Students bolt their experiments to this plate, the moving table of a desktop motion platform, with M3 screws, and should see the linkage through it. Its datum is the centre at mid-thickness. Six brass balls carry it, in pairs on three sides 120° apart. Each ball is centred at mid-thickness, 59 mm out and 6.5 mm to one side of the pair's centreline, and its rod end needs all the room beyond 55 mm. The ball ends in a round foot, 6 mm across, reaching from 55 mm to 54.2 mm. An M3 screw along the ball's axis runs on to 48 mm from the centre and pulls with 250 N. The plate carries 0.5 kg, or a 100 N push at its middle. The platform is used indoors, and 300 plates are made a year.

Clear cast acrylic lets the linkage show, and a laser cuts the outline without tooling. The thickness follows from the edges: each ball's foot needs a 6.1 mm seat, which a 6 mm plate would cut open. At 8 mm, 0.95 mm remains above and below.

The seats are milled 0.8 mm deep, below the laser-cut skin, so that the feet bear flat and square. The M3 threads go straight into the acrylic. About 6 mm engages, so 250 N shears it with 250 / (π × 3 × 6) = 4.4 MPa.

Three short edges at 55 mm carry the balls, and three long ones lie at 39.5 mm. Under the push, one pair's 33 N acts 59 mm from the middle. Across the 81 mm left between holes that bends the plate to about 2.3 MPa.

Fourteen 3.3 mm holes take the experiments' screws: one central, the others on radii of 9, 31 and 51 mm.

The model, in CadQuery:

```python
"""Top plate. The origin is the centre of its underside, so the datum at mid-thickness lies at z = 4."""

import math
import cadquery as cq

PAIRS = 3
LEGS = range(2 * PAIRS)
UPPER_BALL_X = 6.5
M3 = 3
FOOT_T = 0.8
SEAT_LEAD_IN = 0.1  # small wherever a ball bears
TOP_T = 8
TOP_SHORT, TOP_LONG = 55, 39.5  # short and long edges from the centre
TOP_HOLE = 3.3
TOP_INNER_R, TOP_INNER_ANGLES = 9, (2, 118, 182, 298)
TOP_MIDDLE_R, TOP_OUTER_R = 31, 51
EDGE_THREAD, EDGE_DRILL, EDGE_DRILL_DEPTH = 8, 2.5, 10  # tapped straight into the acrylic
FOOT_SEAT = 6.1  # a flat, square seat below the laser-cut skin


def polar(radius, angle):
    return radius * math.cos(math.radians(angle)), radius * math.sin(math.radians(angle))


def ring(radius, count):
    """Evenly spaced places, the first toward the front."""
    return [polar(radius, 360 / count * k - 90) for k in range(count)]


def side(leg):
    return 1 if leg % 2 else -1


def pair(leg):
    return cq.Location((0, 0, 0), (0, 0, 1), 360 / PAIRS * (leg // 2))


def point(place, *at):
    return (place * cq.Location(cq.Vector(*at))).toTuple()[0]


def six_corners(front, flank):
    """Corners of a plate with three edges at front from the centre, one of them facing -y, and three at flank."""
    half = (2 * flank - front) / math.sqrt(3)
    return [point(pair(leg), side(leg) * half, -front, 0)[:2] for leg in LEGS]


TOP_HOLES = [(0, 0), *[polar(TOP_INNER_R, angle) for angle in TOP_INNER_ANGLES], *ring(TOP_MIDDLE_R, 2 * PAIRS), *ring(TOP_OUTER_R, PAIRS)]


def top_blank(thickness):
    return cq.Workplane("XY").polyline(six_corners(TOP_SHORT, TOP_LONG)).close().extrude(thickness)


def edge_hole(leg):
    """A ball screw's hole in the edge of the top plate: seat, lead-in, thread and drill."""
    hole = (
        cq.Workplane("XY")
        .polyline([
            (0, 0),
            (FOOT_SEAT / 2, 0),
            (FOOT_SEAT / 2, FOOT_T),
            (M3 / 2 + SEAT_LEAD_IN, FOOT_T),
            (M3 / 2, FOOT_T + SEAT_LEAD_IN),
            (M3 / 2, EDGE_THREAD),
            (EDGE_DRILL / 2, EDGE_THREAD),
            (EDGE_DRILL / 2, EDGE_DRILL_DEPTH),
            (0, EDGE_DRILL_DEPTH),
        ])
        .close()
        .revolve(360, (0, 0, 0), (0, 1, 0))
    )
    mouth = cq.Location(cq.Vector(side(leg) * UPPER_BALL_X, -TOP_SHORT, TOP_T / 2))
    return hole.val().moved(pair(leg) * mouth)


plate = top_blank(TOP_T).pushPoints(TOP_HOLES).circle(TOP_HOLE / 2).cutBlind(TOP_T)
for leg in LEGS:
    plate = plate.cut(cq.Workplane(obj=edge_hole(leg)))

result = plate
```
